- Magnetic core of a small two-pole induction rotor; it carries the copper cage and passes 0.056 N m to the shaft.
- Datum: its front face, on the axis.
- Stator: 22.5 mm bore, 12 slots, stack from 0 to 40 mm. Flux per pole 0.34 mWb.
- Cage: 16 copper bars of 2 mm on a 19.4 mm circle, brazed into end rings that lie against both faces.
- Shaft: cone of 1 in 50, 9 mm across at the datum and narrowing to the rear. A nut, 12 mm across, pushes on the rear face with an estimated 4.7 kN.
- Bearing nut on the shaft in front: 15.5 mm across, from -10 to -3 mm. Backed off 1 mm, it meets the front end ring and can jack the core loose.
- It must run true at 22,990 rpm, and come off undamaged when bearings are changed.
- Tooling for the whole spindle may cost 5,000 euros.
- Yearly need: 300.

Solid steel would heat here: the 12 stator slots sweep its surface 12 x 22,990 / 60 = 4,600 times a second. I stack about 114 sheets of 0.35 mm M270-35A, which break up the eddy currents. At 300 cores a year the sheets are laser-cut and tack-welded, as a progressive die would use up the tooling money.

The outside is 22.1 mm, which leaves a 0.2 mm air gap. The bars sit in closed 2.1 mm holes under bridges of only 0.3 mm. A bridge that thin can't be cut cleanly, so the outside is ground down to it after the cage is brazed in.

Inside the bars at least 4.1 mm of iron remains each side of the bore. The flux there is 0.34 mWb / (2 x 4.1 x 40 mm²) = 1.0 T, short of saturation.

The bore is ground to the shaft's taper, but 0.004 mm smaller. The nut draws the core 0.2 mm up the cone, so it grips without play. So slim a taper holds even with that nut off; the bearing nut, backed off against the front end ring, then pushes the core loose.

The part in build123d (millimetres):

```python
"""Rotor core."""

from build123d import *

ROTOR_SEAT = 9
TAPER = 50
DRAW_UP = 0.2  # along the taper: 4.7 kN from the nut, and a grip of 18 N m
STACK_L = 40
ROTOR_D = 22.1
BARS = 16
BAR_HOLE = 2.1
BAR_PCD = 19.4


def half_section(*points):
    """Sketch for a revolve about z, from (diameter, z) corners."""
    with BuildSketch(Plane.XZ) as section:
        Polygon(*[(d / 2, z) for d, z in points], align=None)
    return section.sketch


ROTOR_BORE = [(ROTOR_SEAT - (z + DRAW_UP) / TAPER, z) for z in (0, STACK_L)]

with BuildPart() as core:
    revolve(half_section(*ROTOR_BORE, (ROTOR_D, STACK_L), (ROTOR_D, 0)), Axis.Z)
    with PolarLocations(BAR_PCD / 2, BARS):
        Hole(BAR_HOLE / 2)

result = core.part
```
